Large side panels of a machine may show no screws on their faces. Screws along the edges carry them; this part holds the middle of the sheet against the frame. 240 a year.

Datum: x = 0 at the panel's inner face, x inward; z = 0 at the upper edge of a window in the frame's side plate.

- Side plate: 25.4 thick, touching the panel's inner face.
- The window is at least 260 high and runs 30 or more to each side of the part.
- The panel is offered up 9 low and then raised into place.
- Panel: 1.9 mm DC01, painted after this part is on. No screw or hole may show on its outer face.
- Load: a hand's pull or push on the panel.

The panel rises into place, so the hook reaches through the window and turns up behind the plate. A Z-shaped strip does that with two bends. It is laser cut from the panel's own 1.9 mm DC01, spot-welded to its back and powder coated with it.

The tongue stands 26.2 mm from the panel, which leaves 0.8 mm behind the 25.4 mm plate for paint and easy entry. It overlaps the plate by 8 mm, so a panel held 9 mm low clears the edge.

The shelf lies 2 mm below the window's edge. This keeps the inner bend, of 1.9 mm radius, off the plate's corner. The hook therefore carries no weight and only keeps the sheet in.

The strip is 60 mm wide, and its lower leg gives over 30 mm of height for the welds.

The part in build123d (millimetres):

```python
"""Panel hook."""

import math
from build123d import *

SHEET = 1.9  # all cladding; the inner bend radius is one thickness
HOOK_W = 60
HOOK_LAP = 8
CHEEK = 25.4
UP = (0, 0, 1)
RIGHT = (1, 0, 0)
AFT = (0, 1, 0)


def folded(path, thickness=SHEET, radius=SHEET):
    """Section of a bent sheet: one face follows the path, and the metal lies to its left."""
    ways = [(Vector(b) - Vector(a)).normalized() for a, b in zip(path, path[1:])]
    lefts = [Vector(-way.Y, way.X) for way in ways]
    mitres = [lefts[0], *((a + b) / (1 + a.dot(b)) for a, b in zip(lefts, lefts[1:])), lefts[-1]]
    near = [Vector(point) for point in path]
    far = [point + mitre * thickness for point, mitre in zip(near, mitres)]
    with BuildSketch() as section:
        with BuildLine():
            Polyline(*near, *reversed(far), close=True)
        make_face()
        for k in range(1, len(path) - 1):
            inner, outer = (far[k], near[k]) if ways[k - 1].cross(ways[k]).Z > 0 else (near[k], far[k])
            fillet(section.vertices().sort_by_distance(inner)[0], radius)
            fillet(section.vertices().sort_by_distance(outer)[0], radius + thickness)
    return section.sketch


def prism(sketch, start, end, along="z", mode=Mode.ADD):
    """Extrudes a sketch along an axis. Its own axes are x, y along z; y, z along x; x, z along y."""
    plane, way = {"x": (Plane.YZ.offset(start), RIGHT), "y": (Plane.XZ.offset(-start), AFT), "z": (Plane.XY.offset(start), UP)}[along]
    extrude(plane * sketch, amount=abs(end - start), dir=Vector(way) * math.copysign(1, end - start), mode=mode)


reach = CHEEK + 0.8
with BuildPart() as hook:
    prism(folded([(reach, HOOK_LAP), (reach, -2), (0, -2), (0, -36)]), -HOOK_W / 2, HOOK_W / 2, "y")

result = hook.part
```
